A carriage pulls a floor-borne fork by one upright pin, which must let the fork rise and sink. Design that pin.

Heights are below the top face of the carriage's arm.
- Arm: 16 thick, hole 20, M6 set screw from the side at 8
- Fork: a spherical bearing with bore 15 and inner ring 12 wide. Its centre is at 50.5 when parked, 75.5 on a flat floor and 86.5 in the deepest dip.
- The bearing's block has its top at 43 when parked, with a 23 hole below the bearing.

The pin goes in and comes out from above through a 25 hole. It may reach down to 105. If one fork jams, the whole drive pulls on it sideways with 1,500 N. The ring slides on it at every floor joint. 800 a year.

The bearing slides on this pin all its life, so it is 42CrMo4, turned, hardened and ground.

It has two diameters. The upper is 20 for the arm's hole, the lower 15 for the ring. The slim end starts at 41, which is 2 above the parked block, and an 8 long cone leads into it. In the deepest dip the pull acts 45.5 below that point: 1,500 N gives 68 N m and 208 MPa on the slim end. At the arm's underside the thick part sees about 135 MPa.

Full diameter runs to 92.5, so the ring is still wholly carried at its lowest place. A taper to 95 helps the pin find the bore.

A head of 23 by 3 rests on the arm and passes the 25 hole. The set screw enters a groove 6.5 wide and 1 deep, so it locks the pin without marking its seat.

A smooth head couldn't be gripped from above: it lies flat on the arm, so no tool gets under it. The head therefore has an M5 hole in its middle, 9 deep and tapped before hardening, for a puller. The hole ends 6 below the arm's top, well above the arm's underside, where the thick part is bent most.

The part in CadQuery (millimetres):

```python
"""Tow pin."""

import cadquery as cq

ARM_UNDER = 102
ARM_TOP = 118
PARK = 25
DIP = 11
PLAY = 0.04
TOW_D = 15
TOW_Z1 = 50
TOW_SEAT_D = 20
TOW_HEAD_D = 23
PULLER_D, PULLER_L = 5, 9  # tapped M5
TOW_BEARING, TOW_SEAT_L = (TOW_D, 26, 9, 12, 22), 12  # GE 15 of ISO 12240: bore, outside, widths of outer and inner ring, ball
BALL_Z, GROOVE_W = TOW_Z1 - TOW_SEAT_L + TOW_BEARING[2] / 2, 6.5


def turned(*points):
    """A solid of revolution about z, from its half section (radius, z)."""
    return cq.Workplane("XZ").polyline(points).close().revolve(360, (0, 0, 0), (0, 1, 0))


def groove_points(r, floor, z, width):
    """A groove in a half section that runs toward +z."""
    return [(r, z), (floor, z), (floor, z + width), (r, z + width)]


def make_tow_pin():
    """Its head rests on the arm at z = 0, and a set screw enters its groove. The fork's ball slides on its slimmer end.
    The tapped hole is for a puller."""
    r, big, head = (TOW_D - PLAY) / 2, (TOW_SEAT_D - PLAY) / 2, TOW_HEAD_D / 2
    groove, neck, end = (ARM_UNDER - ARM_TOP) / 2, PARK + TOW_Z1 + 2 - ARM_TOP, BALL_Z - DIP - TOW_BEARING[3] / 2 - 2.5 - ARM_TOP
    return turned((0, end), (r - 1.5, end), (r, end + 2.5), (r, neck), (big, neck + 8), *groove_points(big, big - 1, groove - GROOVE_W / 2, GROOVE_W), (big, 0), (head, 0), (head, 2.5),
                  (head - 0.5, 3), (PULLER_D / 2, 3), (PULLER_D / 2, 3 - PULLER_L), (0, 3 - PULLER_L))


result = make_tow_pin()
```
